Holds a sensor board on the axis of a motor's rear shield; 50,000 a year, near 110 °C. Heights count rearward from the floor of the shield's recess, where the part sits; angles run from the side opposite the leads toward the top.

- Shield: bore 18; M3 threads at radius 21, at 90° and 270°; hole 2.6, 2 deep, at radius 16.9, 270°, to fix the position.
- Board: 34.6 across, 1.2 thick, front face at 6.2. Three 2.4 holes for 2.2 x 6.5 tapping screws at radius 14.3, at 0°, 120° and 240°; two 1.5 holes at radius 15.2, at 30° and 190°. The sensor must be within 0.1 of the axis.
- A magnet hub 14 across turns in the middle, up to 4. Keep bearing grease off the board's edge.
- Outer cover: inner radius 24.2; columns 5.6 across at radius 21, on the diagonals. Its rib, 1.9 wide, comes in to radius 21.8 at 0° and must be located. A pad inside it, 13.2 wide, comes in to radius 22.2 at 180°.

Pegs, pillars and a wall on one plate make this a moulding. PBT-GF30 V0 stays stiff at 110 °C and resists flame.

The chain from shield to sensor is short. A 17.94 spigot sits in the 18 bore, with 0.03 of play. Two 1.45 pegs sit in the board's 1.5 holes, with 0.025. Together that is 0.055, which leaves 0.045 of the 0.1 for moulding errors and the sensor's place on the board.

The plate is 1.6 thick and 33.4 across, which passes the cover's columns. Two ears reach the M3 threads, and a 2.5 peg lets it fit one way only. A fork with a 2.2 slot takes the cover's rib. It reaches radius 23.6, so it stops the pad of a cover that is put on half a turn out.

Three pillars, 4.6 across with 1.8 holes, carry the board at 6.2. A round wall, 1.2 to 1.4 thick, rises to the same height and shuts off the board's edge. A 0.8 radius eases its foot. The bore is 15.6, so the hub turns with 0.8 to spare.

The part in OpenSCAD (millimetres):

```openscad
// Encoder carrier. Its z points to the rear from the floor of the shield's recess, x away from the leads and y down, so the brief's angles count negative here.

$fn = 96;

DOWEL_D = 2.5;
CARRIER_BORE = 18;
FLOOR_Z = -78;
SCREW_R = 21;  // cover and carrier screws
CARRIER_SCREW_ANGLES = [90, 270];
M3_CLEAR = 3.4;
BOARD_T = 1.2;
BOARD_Z = -84.2;
BOARD_SCREW_R = 14.3;
BOARD_SCREW_ANGLES = [0, 120, 240];
BOARD_PEG_R = 15.2;
BOARD_PEG_ANGLES = [30, 190];
BOARD_PEG_D = 1.45;
BOARD_PEG_POST = 2.6;
CARRIER_T = 1.6;
CARRIER_ID = 15.6;
CARRIER_SPIGOT_L = 1.6;
CARRIER_OD = 33.4;
CARRIER_WALL = 1.2;
CARRIER_FILLET = 0.8;
CARRIER_PEG_R = 16.9;
CARRIER_PEG_L = 1.4;
// it takes the cover's rib, so the cover fits one way only
FORK_R = 23.6;
FORK_W = 6.4;
FORK_SLOT_R = 21;
FORK_SLOT_W = 2.2;
EAR_W = 5.8;
PILLAR_D = 4.6;
PILLAR_HOLE = 1.8;

height = FLOOR_Z - BOARD_Z;
eps = 0.01;

module polar(radius, angle) {
    rotate(angle) translate([radius, 0]) children();
}

module rounded(r) {
    offset(r = r) offset(delta = -r) children();
}

// Pin that stands on z = 0, with a chamfered tip
module peg(d, l, c = 0.3) {
    rotate_extrude()
        polygon([[0, -eps], [d / 2, -eps], [d / 2, l - c], [d / 2 - c, l], [0, l]]);
}

// Tapered post from the plate up to the board
module post(r_foot, r_top) {
    translate([0, 0, height]) mirror([0, 0, 1])
        cylinder(h = height - CARRIER_T + eps, r1 = r_top, r2 = r_foot);
}

module plate() {
    linear_extrude(CARRIER_T) difference() {
        union() {
            circle(CARRIER_OD / 2);
            hull() for (y = [-SCREW_R, SCREW_R]) translate([0, y]) circle(EAR_W / 2);
            rounded(1) translate([0, -FORK_W / 2]) square([FORK_R, FORK_W]);
        }
        translate([FORK_R, 0])
            rounded(0.5) square([2 * (FORK_R - FORK_SLOT_R), FORK_SLOT_W], center = true);
        for (a = CARRIER_SCREW_ANGLES) polar(SCREW_R, a) circle(M3_CLEAR / 2);
    }
}

module spigot() {
    r = CARRIER_BORE / 2 - 0.03;
    rotate_extrude()
        polygon([[0, CARRIER_T / 2], [r, CARRIER_T / 2], [r, 0.3 - CARRIER_SPIGOT_L],
                 [r - 0.3, -CARRIER_SPIGOT_L], [0, -CARRIER_SPIGOT_L]]);
}

module dust_wall() {
    outer = CARRIER_OD / 2 - 0.2;
    inner = outer - CARRIER_WALL - 0.2;
    draft = atan(0.1 / (height - CARRIER_T));
    fillet_x = inner - CARRIER_FILLET / tan((90 + draft) / 2);
    steps = 24;
    rotate_extrude()
        polygon(concat(
            [[inner - 1, CARRIER_T / 2], [outer, CARRIER_T / 2], [outer, CARRIER_T],
             [outer - 0.1, height], [inner + 0.1, height]],
            [for (i = [0:steps])
                let (a = -draft - (90 - draft) * i / steps)
                [fillet_x + CARRIER_FILLET * cos(a), CARRIER_T + CARRIER_FILLET * (1 + sin(a))]],
            [[inner - 1, CARRIER_T]]));
}

difference() {
    union() {
        plate();
        spigot();
        translate([0, CARRIER_PEG_R, 0]) mirror([0, 0, 1]) peg(DOWEL_D, CARRIER_PEG_L);

        // dust wall, pillars and pegs for the board
        dust_wall();
        for (a = BOARD_SCREW_ANGLES) polar(BOARD_SCREW_R, -a)
            post(PILLAR_D / 2 + 0.05, PILLAR_D / 2 - 0.1);
        for (a = BOARD_PEG_ANGLES) polar(BOARD_PEG_R, -a) {
            post(BOARD_PEG_POST / 2 + 0.05, BOARD_PEG_POST / 2 - 0.05);
            translate([0, 0, height]) peg(BOARD_PEG_D, BOARD_T);
        }
    }
    translate([0, 0, -CARRIER_SPIGOT_L - eps])
        cylinder(h = CARRIER_SPIGOT_L + CARRIER_T + 2 * eps, r = CARRIER_ID / 2);
    for (a = BOARD_SCREW_ANGLES) polar(BOARD_SCREW_R, -a) translate([0, 0, -eps])
        cylinder(h = height + 2 * eps, r1 = PILLAR_HOLE / 2 - 0.04, r2 = PILLAR_HOLE / 2 + 0.03);
}
```
